This is the left arm of a posable desk penguin. It turns on a ball at the shoulder and holds one edge of a phone. Datum: the ball's centre; x along the arm, z away from the body, in mm.

- Shoulder: a ring, 38 across, seats at z = 0 from the body side, with three 2.2 screws on a 30 circle. A cup, 22 across, ends at z = 8.6. Behind it a wave spring for a 20 bore, 4.1 high, pushes with 150 N. The cup may yield 0.4 at most.
- Hand: the phone's edge passes (102.8, −5.7, −6.9) along (0.36, 0.85, −0.37). Phones are 7 to 13 thick. A sprung jaw, 24 × 16, slides along (−0.27, 0.48, 0.83) to 11 behind that edge. Two 4.5 springs, 16 apart, and an M3 insert sit in the floor behind it.

The jaw pushes with up to 5.5 N. Expect 50 N at the shoulder. Indoors, 50 a year.

The jaw's pocket lies skewed to the arm in every direction, which would make milling or moulding awkward. Printed in PA12 powder, the skew costs nothing.

The flipper is 143 mm long and 62 mm wide. Between x = 22 and 84 it is hollow with 2 mm walls; the shoulder and hand stay solid around their pockets. Vents, 4.5 mm wide, let the powder out into the shoulder socket and the hand.

The cup's bore is 22.4 mm wide and 9 mm deep, then narrows to 20 mm for the spring. That step stops the cup after 0.4 mm. The jaw's pocket measures 25 × 16.4 mm: close across the phone's edge, and loose by 0.5 mm at each end so that the jaw can lie flat on the phone. A swelling on the palm adds material round the pocket, and a groove 14 mm wide clears the phone above and below the jaw.

CAD program (CadQuery, mm):

```python
"""Left flipper."""

import math
import cadquery as cq

SIDES = (1, -1)  # the figure's left, its right
GAP = 0.2  # a side, round what lies in a printed seat
LEAD_IN = 0.5
SHOULDER_FLOAT = 0.4
TAPPING = {2.2: (1.7, 2.5, 4.2, 1.8), 2.9: (2.3, 3.3, 5.5, 2.4), 4.2: (3.3, 5, 8, 3.5)}  # pilot, clearance, head, head height
SHOULDER = (67, -18, 168)  # centre of the left ball
STUD_RISE = 22
ARM_TOE, ARM_SWING = 26, 67  # as posed: turned in, and forward from hanging
SHOULDER_BALL = 20
SHOULDER_RING = dict(ball=SHOULDER_BALL, d=38, t=4.5, wrap=4, pitch=30, screw=2.2, bore=4.763, seat=2.5)
SHOULDER_CUP = dict(ball=SHOULDER_BALL, d=22, rim=3.5, back=8.6, hole=14, edge=0.3)
SHOULDER_SPRING = dict(bore=20, turns=7, wide=2.4, t=0.41, high=4.1)
FLIPPER = [(-22, 0, 0, 0), (-19, 15, -4, 7), (-9, 26, -4.5, 15), (7, 31, -3, 20), (27, 30, 0.5, 22), (50, 26.5, -1, 21.5),
           (72, 23, -6, 19), (92, 19.5, -9.5, 16), (108, 14.5, -9.5, 11.5), (118, 8, -5.5, 5.5), (121, 0, 0, 0)]  # place, half width, inner face, outer face
FLIPPER_WALL, FLIPPER_ROOM, VENT = 2, (22, 84), 4.5
PHONE_W = 61
PHONE_Y = -108
PALM, PALM_AT, PALM_BLEND = (15, 12.5, 10), (0, 1.5, 5.5), 3  # the swelling round the hand's hole: half length, half width, height
JAW_Z = 133
JAW_L = 24
JAW_W = 16
JAW_R = 5
JAW_BACK = 10
JAW_IN = 1
JAW_ROCK = 0.5
JAW_SPRING_PITCH, JAW_SPRING_HOLE, JAW_SPRING_SUNK = 16, 5, 1
GROOVE_W, GROOVE_DEEP = 14, 2.5  # the hand clears the phone above and below the jaw
POCKET_DEEP = JAW_BACK + JAW_IN
INSERT_D = 4
INSERT_HOLE = 8


def turn(axis, angle):
    return cq.Location((0, 0, 0), axis, angle)


def flipper_place(side):
    hanging = cq.Location(cq.Plane(origin=(0, 0, 0), xDir=(0, 0, -1), normal=(side, 0, 0)))
    shoulder = cq.Location((side * SHOULDER[0], *SHOULDER[1:]))
    return shoulder * turn((0, 0, 1), -side * ARM_TOE) * turn((0, 1, 0), -side * STUD_RISE) * turn((1, 0, 0), -ARM_SWING) * hanging


def jaw_place(side):
    """On the phone's edge, x along it, z into the hand."""
    return cq.Location((side * PHONE_W / 2, PHONE_Y, JAW_Z)) * turn((0, 1, 0), side * 90)


JAW_SPRINGS = [(side * JAW_SPRING_PITCH / 2, 0) for side in SIDES]


def pod(rows, fullness):
    """A smooth closed body along x through rows of (x, half width, one face, the other face). Fullness 2 gives elliptical sections."""
    last, steps, points = len(rows) - 1, 24, 20
    rails = [cq.Edge.makeSpline([cq.Vector(row[0], row[1], row[k]) for row in rows], parameters=list(range(last + 1))) for k in (2, 3)]
    sections = []
    for step in range(steps + 1):
        t = min(max(step / steps, 0.012), 0.988)
        near, far = (rail.positionAt(t * last, mode="parameter") for rail in rails)
        wide, deep = near.y, (far.z - near.z) / 2
        ring = []
        for k in range(points):
            u, v = math.sin(math.tau * k / points), -math.cos(math.tau * k / points)
            reach = (abs(u) ** fullness + abs(v) ** fullness) ** (-1 / fullness)
            ring.append(cq.Vector(near.x, wide * reach * u, (near.z + far.z) / 2 + deep * reach * v))
        sections.append(cq.Wire.assembleEdges([cq.Edge.makeSpline(ring, periodic=True, parameters=list(range(points + 1)))]))
    return cq.Solid.makeLoft(sections)


def inside(rows, wall):
    """The rows of the pod that hollows another."""
    start, end = rows[0][0], rows[-1][0]
    return [(x + wall * (start + end - 2 * x) / (end - start), *((wide - wall, near + wall, far - wall) if wide else (0, near, far))) for x, wide, near, far in rows]


hand = flipper_place(1).inverse * jaw_place(1)
pocket_floor = hand * cq.Location((0, 0, POCKET_DEEP))

room = cq.Workplane(obj=pod(inside(FLIPPER, FLIPPER_WALL), 2.8)).intersect(
    cq.Workplane("YZ", origin=(FLIPPER_ROOM[0], 0, 0)).rect(100, 100).extrude(FLIPPER_ROOM[1] - FLIPPER_ROOM[0])
)

palm = (
    cq.Workplane("XY")
    .sphere(1)
    .val()
    .transformGeometry(cq.Matrix([[PALM[0], 0, 0, 0], [0, PALM[1], 0, 0], [0, 0, PALM[2], 0]]))
    .moved(hand * cq.Location(PALM_AT))
)

# the palm is blended in where it meets the blade, not along the seams of either
blade = pod(FLIPPER, 2.8)
seams = cq.Compound.makeCompound(blade.Edges() + palm.Edges())
flipper = (
    cq.Workplane(obj=blade)
    .union(cq.Workplane(obj=palm))
    .edges()
    .filter(lambda e: seams.distance(cq.Vertex.makeVertex(*e.positionAt(0.5).toTuple())) > 0.01)
    .fillet(PALM_BLEND)
    .cut(room)
)

# seats of the shoulder's ring, cup and spring
ring_r = SHOULDER_RING["d"] / 2 + GAP
cup_r = SHOULDER_CUP["d"] / 2 + GAP
cup_deep = SHOULDER_CUP["back"] + SHOULDER_FLOAT
spring_r = SHOULDER_SPRING["bore"] / 2
spring_deep = SHOULDER_CUP["back"] + SHOULDER_SPRING["high"]
shoulder_seat = (
    cq.Workplane("XZ")
    .polyline([
        (0, -10), (ring_r, -10), (ring_r, 0),
        (cup_r + LEAD_IN, 0), (cup_r, LEAD_IN), (cup_r, cup_deep),
        (spring_r, cup_deep), (spring_r, spring_deep), (0, spring_deep),
    ])
    .close()
    .revolve(360, (0, 0, 0), (0, 1, 0))
)
ring_screws = cq.Workplane("XY").polarArray(SHOULDER_RING["pitch"] / 2, 60, 360, 3).circle(TAPPING[2.2][0] / 2).extrude(7.6)
flipper = flipper.cut(shoulder_seat).cut(ring_screws)

groove = cq.Workplane(cq.Plane(hand)).workplane(offset=GROOVE_DEEP).rect(2 * JAW_L, GROOVE_W).extrude(-10)
floor = cq.Plane(pocket_floor)
pocket = (  # guides the jaw
    cq.Workplane(floor)
    .placeSketch(cq.Sketch().rect(JAW_L + 2 * JAW_ROCK, JAW_W + 2 * GAP).vertices().fillet(JAW_R + GAP))
    .extrude(-2 * POCKET_DEEP)
)
magnet_hole = cq.Workplane(floor).circle(INSERT_D / 2).extrude(INSERT_HOLE)
jaw_springs = cq.Workplane(floor).pushPoints(JAW_SPRINGS).circle(JAW_SPRING_HOLE / 2).extrude(JAW_SPRING_SUNK)
flipper = flipper.cut(groove).cut(pocket).cut(magnet_hole).cut(jaw_springs)

# ways out for the powder
shoulder_vent = cq.Workplane("YZ", origin=(0, 0, 5)).circle(VENT / 2).extrude(FLIPPER_ROOM[0] + 2)
vent_at = (pocket_floor * cq.Location((0, 0, -VENT))).toTuple()[0]
hand_vent = cq.Workplane("YZ", origin=vent_at).circle(VENT / 2).extrude(-24)
flipper = flipper.cut(shoulder_vent).cut(hand_vent)

result = flipper
```
